A nylon propeller can't be pinned straight to its 5.96 mm shaft without wearing loose. Please design the hub between them.

Measure aft from the thrust washer's running face. The washer is carbon-filled PTFE, 6.4 x 12 mm, and takes about 25 N of ahead thrust from your part while it turns at up to 2,000 rpm. A 3 mm pin, 12 mm long, crosses the shaft at 6.4. The propeller slides on from aft. Its bore is 13.2 mm with two flats 11.2 apart, and at the front it has a recess 16.4 mm across, with its floor at 3.2. A cap closes against your part at 9.9.

The duct's 16.3 mm bore has to pass over it during assembly. Peak torque is 0.9 N m. It lives in sea water, and we build 50 a year.

The job is to spread the pin's load over enough nylon and to give the washer a smooth face. I turn the hub from 316, which stands sea water, then mill two flats and drill it across.

A 13 mm sleeve with flats 11 mm apart drives the propeller. Each flat is 6.9 mm wide and 6.7 long, so 0.9 N m presses the nylon with about 17 MPa at the edges.

The pin hole runs through the round sides, not the flats. There the 12 mm pin ends below the surface, and the propeller's bore keeps it in.

Ahead of the sleeve a flange 16 mm across and 3.2 thick carries the propeller's ahead thrust. Its front face has no holes or slots, so the washer runs on unbroken metal: 25 N over 81 mm² is 0.3 MPa. At 16 mm it clears the duct's bore by 0.15 mm all round.

CAD program (FreeCAD, mm):

```python
"""Propeller hub. X runs forward from the cap's aft face; the thrust washer's running face is at x = 17.4."""

import FreeCAD as App
import Part
from FreeCAD import Vector

DUCT_BORE = 8.15
HUB_X, HUB_R, HUB_L = 8, 10, 17.4
HUB_SLEEVE, HUB_FLATS, HUB_FROM, HUB_FLANGE, HUB_FLANGE_R = 6.5, 11, 7.5, 14.2, DUCT_BORE - 0.15
SHAFT_R = 3
PIN_D = 3
DRIVE_PIN_X = HUB_X + 11  # through hub and shaft, under the propeller
HUB_OUTSIDE = [(HUB_FROM, HUB_SLEEVE - 0.4), (HUB_FROM + 0.4, HUB_SLEEVE), (HUB_FLANGE, HUB_SLEEVE), (HUB_FLANGE, HUB_FLANGE_R), (HUB_L - 0.4, HUB_FLANGE_R), (HUB_L, HUB_FLANGE_R - 0.4)]


def wall(outside, inside):
    """Half section of a turned piece; inside is the radius of a plain bore."""
    points = outside + [(outside[-1][0], inside), (outside[0][0], inside), outside[0]]
    return Part.Face(Part.makePolygon([Vector(x, 0, r) for x, r in points]))


hub = wall(HUB_OUTSIDE, SHAFT_R).revolve(Vector(0, 0, 0), Vector(1, 0, 0), 360)
for z in (HUB_FLATS / 2, -HUB_FLATS / 2 - 3):
    hub = hub.cut(Part.makeBox(HUB_L, 2 * HUB_R, 3, Vector(HUB_FLANGE - HUB_L, -HUB_R, z)))
hub = hub.cut(Part.makeCylinder(PIN_D / 2, 2 * HUB_R, Vector(DRIVE_PIN_X - HUB_X, -HUB_R, 0), Vector(0, 1, 0)))

result = hub.removeSplitter()
Part.show(result)
```
